When a cryopump warms up, its gas leaves through a bent tube on top of the vessel. This part connects that tube to the vessel and comes off for cleaning. The joint face is the datum.
- Vessel side: level 42 mm face with four M4 threads on 33 mm, at 45° to the tube's outlet direction, and a 16 mm bore 5 mm deep.
- A 16 × 2.5 mm O-ring lies in a step 22.6 mm across and 1.9 mm deep. The step has no inner wall; this part must supply it.
- A strainer's rim, 15.8 mm across and 0.9 mm thick with an 11.5 mm bore, lies on the 16 mm bore's floor and must be trapped there.
- Tube: 304 stainless, 15.875 mm outside, upright, lower end at +3 mm, permanently and tightly joined. Its bend starts at +11.5 mm.
- High vacuum inside; at 20 kPa the gas lifts with 7 N.
- 300 a year.

Three things meet here: an O-ring without an inner wall, a loose strainer and a tube. One pilot deals with the first two. It is 15.85 mm across, so it centres the flange and backs the O-ring. It is 4 mm long in a 5 mm bore, which leaves 1 mm for the strainer's 0.9 mm rim. Its 11.5 mm bore matches the strainer's, so the pilot covers the whole rim and narrows nothing.

The tube stands in a 16.2 mm socket, 4 mm deep, and is welded round its mouth. The flange is therefore 304 as well, turned from bar and drilled on the mill.

It is 42 mm across and 7 mm thick, with four 4.5 mm holes for M4 screws. Their 4 mm heads end at +11 mm, just below the start of the bend. At 45° they also sit beside the tube, so they can be dropped in from above.

CAD program (OpenSCAD, mm):

```openscad
// Elbow flange.

$fn = 96;

CLEAR_4 = 4.5;  // M4 clearance hole
PAD_D = 42;
PAD_T = 7;
PAD_PCD = 33;
PAD_PILOT = 16;
PILOT_H = 4;
ELBOW_SOCKET = 4;
ELBOW_HOLE = 16.2;
SCREEN_BORE = 11.5;
PAD_CHAMFER = 0.5;
eps = 0.01;

module rod(d, z0, z1) {
    translate([0, 0, z0])
        cylinder(d = d, h = z1 - z0);
}

module pad() {
    difference() {
        union() {
            hull() {
                rod(PAD_D - 2 * PAD_CHAMFER, 0, PAD_T);
                rod(PAD_D, PAD_CHAMFER, PAD_T - PAD_CHAMFER);
            }
            rod(PAD_PILOT - 0.15, -PILOT_H, eps);
        }
        for (a = [45 : 90 : 315])
            rotate([0, 0, a])
                translate([PAD_PCD / 2, 0, 0])
                    rod(CLEAR_4, -eps, PAD_T + eps);
    }
}

module flange() {
    difference() {
        pad();
        rod(SCREEN_BORE, -PILOT_H - eps, PAD_T + eps);
        rod(ELBOW_HOLE, PAD_T - ELBOW_SOCKET, PAD_T + eps);
    }
}

flange();
```
